- Closes the lower eye of a robot's drive link against dust, and holds the outer ring of its taper roller bearing.
- Datum: the eye's machined face, with + outward.
- Eye: 128 mm outside at its face, bore 95 H7, four M6 threads 13 deep on a 110 circle.
- The bearing's outer ring, 95 mm outside and 81 inside at this end, lies at −12.
- A shim, 1.2 mm on average, goes under the cap. It is ground so that the cap squeezes the bearing pair by 0.03.
- Inside, a clamping plate of 68 mm diameter turns with the pin. Its screw head stands up to +2.5.
- The bearing pushes outward with up to 11 kN.
- The bearings are greased from outside, through an M6 nipple.
- One per robot, 150 robots a year.

One turned piece does three jobs: lid, bearing stop and grease inlet.

The spigot is 94.96 mm across, to slide in the eye's bore, and reaches 12.03 mm below the face, which gives the squeeze with the mean shim. Its bore of 85 mm leaves a wall 5 mm thick that touches only the outer ring, and clears the turning plate.

The bore ends at +5, 2.5 mm above the screw head. That leaves a floor 7 mm thick, enough for the nipple's M6 thread in the middle.

The flange is 126 mm, just inside the eye's edge, and its top is at +12. Four M6 screws sit in counterbores; tightened to about 9 kN each, they hold 36 kN against the bearing's 11.

C45 is turned from a sawn slug, spigot first, so that the surface that sets the preload runs true to its own shoulder. The cap is painted.

CAD program (OpenSCAD, mm):

```openscad
// Crank eye cap.

$fn = 180;

EDGE = 0.5;  // chamfer on turned and cut edges
CLEAR = 6.6;  // M6
HEAD = 10;  // ISO 4762
SLIP = 0.04;  // play of a spigot in its seat

SCREW = 6;
BEARING_OD = 95;  // taper roller bearing 32012
BEARING_WIDE = 23;
EYE = 70;
CAP_THICK = 12;
CAP_D = 126;
SHIM = 1.2;
PRELOAD = 0.03;
CRANK_SEAL_OD = 85;
SEAT_FLOOR = 5;
CRANK_EYE_CIRCLE = 110;
CRANK_LIP = EYE / 2 - BEARING_WIDE;  // the two cones lie back to back in the middle of the eye

eps = 0.01;

// Half section of the cap, with its sharp edges broken.
module half_section() {
    start = -CRANK_LIP - PRELOAD;
    spigot = (BEARING_OD - SLIP) / 2;
    rim = CAP_D / 2;
    bore = CRANK_SEAL_OD / 2;

    polygon([
        [spigot - EDGE, start],
        [spigot, start + EDGE],
        [spigot, SHIM],
        [rim - EDGE, SHIM],
        [rim, SHIM + EDGE],
        [rim, CAP_THICK - EDGE],
        [rim - EDGE, CAP_THICK],
        [0, CAP_THICK],
        [0, SEAT_FLOOR],  // a blind bore has a flat floor
        [bore, SEAT_FLOOR],
        [bore, start + EDGE],
        [bore + EDGE, start]
    ]);
}

// A hole that goes down from the top face.
module drill(d, depth) {
    translate([0, 0, CAP_THICK - depth])
        cylinder(d = d, h = depth + eps);
}

// Counterbored hole for a cap screw.
module sunk_screw() {
    drill(CLEAR, CAP_THICK);
    drill(HEAD + 1, SCREW + 0.5);
}

difference() {
    rotate_extrude() half_section();

    for (k = [0 : 3])
        rotate([0, 0, 45 + 90 * k])
            translate([CRANK_EYE_CIRCLE / 2, 0, 0])
                sunk_screw();

    // threaded hole into the seal seat
    drill(SCREW, CAP_THICK - SEAT_FLOOR + eps);
}
```
